On top of the forearm of a drink serving robot arm, two air hoses and a sensor lead must leave through a window of 35 x 30 mm in a flat pad of 54 x 46. From the window's middle, with the 35 mm side along the arm, the pad has four M3 threads at ±21.5 along and ±17.5 across; the air fittings have M8 threads with 10 mm hexagons above and below, and the sensor socket has an M5 thread with an 8 mm nut beneath. The joint is wiped down wet, a hand may catch the hoses and pull upward with 50 N, and 60 are needed a year.

All that is needed is a flat lid with seven holes, so it is laser cut from 3 mm stainless 304, which needs no paint where wet cloths and hose nuts rub it.

At 52 x 44 with 4 mm corners it stays just inside the pad's edges and overlaps the window by 7 mm or more, enough for a bead of sealant. The two 8.4 mm holes stand 16 mm apart, 8 mm forward of the middle. Their hexagons then have room for a spanner and stay inside the window. The 5.5 mm sensor hole is 9 mm behind the middle.

An upward pull is held by the screws alone, which stand 43 mm apart along the arm. 50 N at the air holes, 29.5 mm from the rear screws and 13.5 mm from the front ones, gives 50 × 29.5 × 13.5 / 43 = 463 Nmm. Over the 44 - 2 × 8.4 = 27.2 mm of metal left there that is about 11 MPa, and 304 yields at about 205.

CAD program (FreeCAD, mm):

```python
"""Air plate."""

import FreeCAD as App
import Part
from FreeCAD import Vector

AIR_PLATE = (122, 52, 44, 3)  # distance from the elbow's axis (not used here), length, width, thickness
AIR_PORTS, SENSOR_PORT, UNION_HOLE = [(8, 8), (8, -8)], (-9, 0), 8.4
CLEAR = {2.5: 2.9, 3: 3.4, 4: 4.5, 5: 5.5, 6: 6.6, 8: 9}


def corners(w, h, centre=(0, 0)):
    return [(centre[0] + i * w / 2, centre[1] + j * h / 2) for i, j in ((1, 1), (-1, 1), (-1, -1), (1, -1))]


def oblong(w, h, thickness, radius):
    box = Part.makeBox(w, h, thickness, Vector(-w / 2, -h / 2, 0))
    upright = [e for e in box.Edges if e.BoundBox.ZLength > thickness / 2]
    return box.makeFillet(radius, upright)


def discs(d, thickness, *spots):
    return [Part.makeCylinder(d / 2, thickness, Vector(x, y, 0)) for x, y in spots]


AIR_SCREWS = corners(AIR_PLATE[1] - 9, AIR_PLATE[2] - 9)


def air_plate_blank():
    thickness = AIR_PLATE[3]
    holes = (
        discs(CLEAR[3], thickness, *AIR_SCREWS)
        + discs(UNION_HOLE, thickness, *AIR_PORTS)
        + discs(CLEAR[5], thickness, SENSOR_PORT)
    )
    return oblong(*AIR_PLATE[1:], 4).cut(holes)


result = air_plate_blank()
Part.show(result)
```
